A boom's hub hangs between two upright gussets on a 20 mm axle, and a distance piece has to fill the gap on each side. There are two such hubs, so four pieces are needed for the one rig. The gap is 19.5 mm, from the face of a 20 x 42 bearing, whose inner ring is 27 mm across, to the gusset's inner face. The gusset is 6 mm thick and has a 24 mm bore in line with the axle, opened to 25.2 mm at its edges. Another block lies against its outer face. The axle's end screws clamp the stack with about 5 kN. The hub is lowered in between the gussets before the axle is pushed through, with nobody's hand free to hold loose parts.

A plain ring would fall out while the hub is lowered in, so this one holds itself. A 23.9 mm spigot sits in the gusset's bore. It is 5.5 mm long, 0.5 mm less than the gusset's thickness, so it can't touch the block outside and take the clamping load.

The body is 19.5 mm long and 27 mm in diameter, as wide as the bearing's inner ring, so it stays off the outer one. The bore is 20.3 mm with 0.6 mm lead-ins, which guide the axle through.

The narrow spot is the shoulder. Between 25.2 and 27 mm only 74 mm² bears on the gusset, so 5 kN makes 68 MPa. Aluminium takes that, but the end screws shouldn't be tightened much harder. All of it is turned from bar.

The part in FreeCAD (millimetres):

```python
"""Rear spacer. Its spigot holds it in the gusset while the arm goes in."""

import FreeCAD as App
import Part
from FreeCAD import Vector

FRAME_V = 95  # from the boom's middle to the frame tubes
CLAMP_H = 27.5
GUSSET_T = 6
GUSSET_V = FRAME_V - CLAMP_H  # its outer face
GUSSET_BORE = 24
LEAD_IN = 0.6
AXLE_D = 20
HUB_W = 84


def turned(*steps, edge=0.5):
    """Steps of (diameter, length) along z, with the ends' edges broken."""
    points, z = [], 0
    for d, length in steps:
        points += [(d / 2, z), (d / 2, z + length)]
        z += length
    points = [(points[0][0] - edge, 0), (points[0][0], edge), *points[1:-1], (points[-1][0], z - edge), (points[-1][0] - edge, z)]
    points = [(0, 0), *points, (0, z), (0, 0)]
    section = Part.Face(Part.makePolygon([Vector(x, 0, z) for x, z in points]))
    return section.revolve(Vector(0, 0, 0), Vector(0, 0, 1), 360)


def eased(shape, d, length):
    """Through bore with a lead-in at each end."""
    r = d / 2
    return shape.cut([
        Part.makeCylinder(r, length),
        Part.makeCone(r + LEAD_IN, r, LEAD_IN),
        Part.makeCone(r, r + LEAD_IN, LEAD_IN, Vector(0, 0, length - LEAD_IN)),
    ])


def axle_spacer(*steps):
    length = sum(step[1] for step in steps)
    ring = turned(*steps, edge=0.3)
    return eased(ring, AXLE_D + 0.3, length)


result = axle_spacer((27, GUSSET_V - GUSSET_T - HUB_W / 2), (GUSSET_BORE - 0.1, GUSSET_T - 0.5))
Part.show(result)
```
